Closes the underside of a small servo, over its circuit board. No gear load reaches it, only the clamping of four screws and tugs on the cable. Datum: middle of the footprint, z up from the floor; mm.

- The case above ends at z 5.6, 40.1 x 19.8 outside and 17.7 wide inside, with its screw posts from x ±15.75 outward; dust must not pass the joint.
- Screw heads, 3.5 x 1.3, bear at z 1.9, at x ±17.8, y ±7.65. They may not stand below the floor.
- The board, 33.6 x 15.2 with each corner notched 2.6 in x and 3.5 in y, has its underside at z 2.6. It lies against the case's ribs at x -11 and 4.2, near both long edges. The motor, 17 across and centred at x 9.5, reaches down to z 4.8, and its tabs to z 1.8 at x 9.5, y ±5.5.
- At the -x end a soft cable sleeve, 5.6 wide, crosses the wall at z 4.05. It is to be squeezed from 3.5 to 3.1 high. Its inner flange, 7.2 wide and 0.9 thick, starts 1.15 in from the outside.
- The servo enters a 41 x 20.7 tray opening with this underside first.
- 100,000 a year.

With only screw clamping and tugs on the cable to bear, the cover can be ABS, moulded with a 1.1 mm floor and 1.1 mm walls, about 2 mm under the rims.

Solid corner blocks take the screws from z 1.9 up to the seam, so the clamping force goes straight into the case. The corner reliefs are 1.9 mm deep and hide the 1.3 mm heads with 0.6 to spare.

Four ledges end at z 2.5, 0.1 below the board. They keep it near the ribs without bending it as the screws close. The tabs clear the floor by 0.7 mm.

The notch is 5.6 wide and 3.1 deep from the seam, so closing the case squeezes the sleeve. The hollow behind it takes the inner flange.

Rims 0.8 mm high enter the case and step the joint against dust along 19 mm of each long side. They stop short of the ribs, the motor and the screw posts; there, and along the end walls, the joint only butts, and dry faces would let fine dust pass wherever the two mouldings don't lie flat. So a 0.3 mm bead of silicone-free polyurethane sealant is laid on the cover's seam, 0.6 mm in from the outside, which keeps it clear of the rims and screw holes. It runs from one edge of the notch round to the other, and the squeezed sleeve closes the notch itself. The screws are driven while the bead is wet. Mouldings this small lie flat to about 0.1 mm each, so the gap between them stays within 0.2 and the 0.3 bead bridges it. Silicone won't do: its vapour leaves an insulating crust on the motor's brushes and commutator. Whoever opens the servo has to cut the bead, and lay a new one on closing. A steep chamfer, 1.3 in over 3.1 high, leads the body into the tray.

The model, in build123d:

```python
"""Bottom cover."""

import math
from build123d import *

CASE_L, CASE_W = 40.5, 20.2  # at the upper seam
Z_LOW_SEAM = 5.6
Z_SEAM = 26.7
WALL_DRAFT, DRAFT = 0.5, 1
CASE_WALL = 1.4
COVER_WALL = 1.1
CASE_CORNER = 0.9
EDGE = 0.2
RIM_H, RIM_T, RIM_PLAY = 0.8, 0.95, 0.05  # stepped rims at both seams
INNER_R = 0.4  # inside corners of the mouldings
NARROWING = 2 * (Z_SEAM - Z_LOW_SEAM) * math.tan(math.radians(WALL_DRAFT))
COVER_L, COVER_W = CASE_L - NARROWING, CASE_W - NARROWING
SCREW_X, SCREW_Y, Z_SCREW = 17.8, 7.65, 1.9
SCREW_HOLE = 2.1
SCREW_BOSS = 4.2
RELIEF_D = 3.9
Z_CHAMFER, CHAMFER_IN, CHAMFER_BLEND = 3.1, 1.3, 5
LEDGE_X, LEDGE_W, LEDGE_GAP, LEDGE_PLAY = (-11, 4.2), 1.2, 13.6, 0.1  # the board lies between these ledges and the middle case's ribs
COVER_RIMS = (-15.65, -12), (-10, 3.2), (13.4, 15.65)  # from, to; the gaps clear those ribs and the motor
Z_UNDER_DECK = 22.8
BOARD_T = 0.8
Z_BOARD = 2.6
Z_BOARD_TOP = Z_BOARD + BOARD_T
WIRE_D = 1.3
Z_LEAD = Z_BOARD_TOP + WIRE_D / 2
NECK_W, NECK_H, NECK_L = 5.6, 2 * (Z_LOW_SEAM - Z_LEAD), 1.15  # the notch in the cover
KEEPER_W, KEEPER_H, KEEPER_T, KEEPER_RISE = 7.2, 3.2, 0.9, 1  # flange inside the case
ON_BASE = (Align.CENTER, Align.CENTER, Align.MIN)
HANGING = (Align.CENTER, Align.CENTER, Align.MAX)
CORNERS = [(sx * SCREW_X, sy * SCREW_Y) for sx in (-1, 1) for sy in (-1, 1)]
Y_COVER_RIM = CASE_W / 2 - CASE_WALL + (Z_UNDER_DECK - Z_LOW_SEAM) * math.tan(math.radians(WALL_DRAFT)) - RIM_PLAY - RIM_T


def level(z):
    return Plane.XY.offset(z)


def lean(height, angle=DRAFT):
    """How much a drafted size changes over this height, both sides together."""
    return 2 * height * math.tan(math.radians(angle))


def outline(z, length, width, radius):
    with BuildSketch(level(z)) as sketch:
        RectangleRounded(length, width, radius)
    return sketch.sketch


def corner_patches(z, d):
    """A round of d about each case screw, run out square past its corner."""
    with BuildSketch(level(z)) as sketch:
        for x, y in CORNERS:
            with Locations((x + math.copysign(d / 2, x), y + math.copysign(d / 2, y))):
                RectangleRounded(2 * d, 2 * d, d / 2)
    return sketch.sketch


waist = lean(Z_LOW_SEAM - Z_CHAMFER)
with BuildPart() as cover:
    # The walls blend into a steep chamfer all round
    for plane, size, mode in ((Plane.XZ, COVER_L, Mode.ADD), (Plane.YZ, COVER_W, Mode.INTERSECT)):
        with BuildSketch(plane) as section:
            half = [(size / 2 - CHAMFER_IN, 0), ((size - waist) / 2, Z_CHAMFER), (size / 2, Z_LOW_SEAM)]
            Polygon(*half, *[(-u, z) for u, z in half[::-1]], align=None)
            fillet(section.vertices().group_by(Axis.Y)[1], CHAMFER_BLEND)
        extrude(amount=COVER_L, both=True, mode=mode)
    fillet(cover.edges().filter_by(Plane.XY, reverse=True), CASE_CORNER)

    # Hollow that follows the chamfer, less the blocks over the screw heads and the board's ledges
    with BuildPart(mode=Mode.SUBTRACT) as space:
        z_knee = Z_CHAMFER + EDGE
        inset = 2 * (COVER_WALL + (z_knee - COVER_WALL) * CHAMFER_IN / Z_CHAMFER)
        mouth = outline(z_knee, COVER_L - 2 * COVER_WALL, COVER_W - 2 * COVER_WALL, CASE_CORNER)
        extrude(mouth, Z_LOW_SEAM - z_knee, taper=-DRAFT)
        loft([mouth, outline(COVER_WALL, COVER_L - inset, COVER_W - inset, CASE_CORNER)])
        fillet(space.edges().group_by(Axis.Z)[0], INNER_R)
        extrude(corner_patches(Z_SCREW + COVER_WALL, RELIEF_D + 2 * COVER_WALL), -Z_SCREW - COVER_WALL, taper=-DRAFT, mode=Mode.SUBTRACT)
        extrude(corner_patches(Z_LOW_SEAM, SCREW_BOSS), Z_SCREW - Z_LOW_SEAM, taper=-DRAFT, mode=Mode.SUBTRACT)
        with Locations(*[(x, s * (LEDGE_GAP + CASE_W) / 4, 0) for x in LEDGE_X for s in (-1, 1)]):
            Box(LEDGE_W, (CASE_W - LEDGE_GAP) / 2, Z_BOARD - LEDGE_PLAY, align=ON_BASE, mode=Mode.SUBTRACT)
        (_, first_end), middle, (last_start, _) = COVER_RIMS
        for start, end in ((-SCREW_X, first_end), middle, (last_start, SCREW_X)):  # the wall is thicker under the rims, and on into the corner blocks
            with BuildSketch(level(Z_LOW_SEAM)):
                with Locations(*[((start + end) / 2, s * (Y_COVER_RIM + RIM_T)) for s in (-1, 1)]):
                    Rectangle(end - start, 2 * RIM_T)
            extrude(amount=-Z_LOW_SEAM, taper=-DRAFT, mode=Mode.SUBTRACT)

    # Rims that enter the middle case between its screw posts; the seam's bead of sealant runs outside them
    with BuildSketch(level(Z_LOW_SEAM)):
        for start, end in COVER_RIMS:
            with Locations(*[((start + end) / 2, s * (Y_COVER_RIM + RIM_T / 2)) for s in (-1, 1)]):
                Rectangle(end - start, RIM_T)
    extrude(amount=RIM_H)
    chamfer(cover.edges().group_by(Axis.Z)[-1], EDGE)

    # Corner reliefs and screw holes
    extrude(corner_patches(Z_SCREW, RELIEF_D), -Z_SCREW, taper=-DRAFT, mode=Mode.SUBTRACT)
    with Locations(*[(x, y, Z_SCREW) for x, y in CORNERS]):
        height = Z_LOW_SEAM - Z_SCREW
        Cone(SCREW_HOLE / 2, (SCREW_HOLE + lean(height)) / 2, height, align=ON_BASE, mode=Mode.SUBTRACT)

    # Notch for the grommet's neck; the second box marks the room for its inner flange, and lies wholly in the hollow
    with Locations((-COVER_L / 2, 0, Z_LOW_SEAM)):
        Box(4 * NECK_L, NECK_W, NECK_H, align=HANGING, mode=Mode.SUBTRACT)
    with Locations((-COVER_L / 2 + NECK_L, 0, Z_LEAD + KEEPER_RISE - KEEPER_H / 2 - 0.1)):
        Box(2 * KEEPER_T, KEEPER_W + 2 * EDGE, KEEPER_H, align=(Align.MIN, Align.CENTER, Align.MIN), mode=Mode.SUBTRACT)

result = cover.part
```
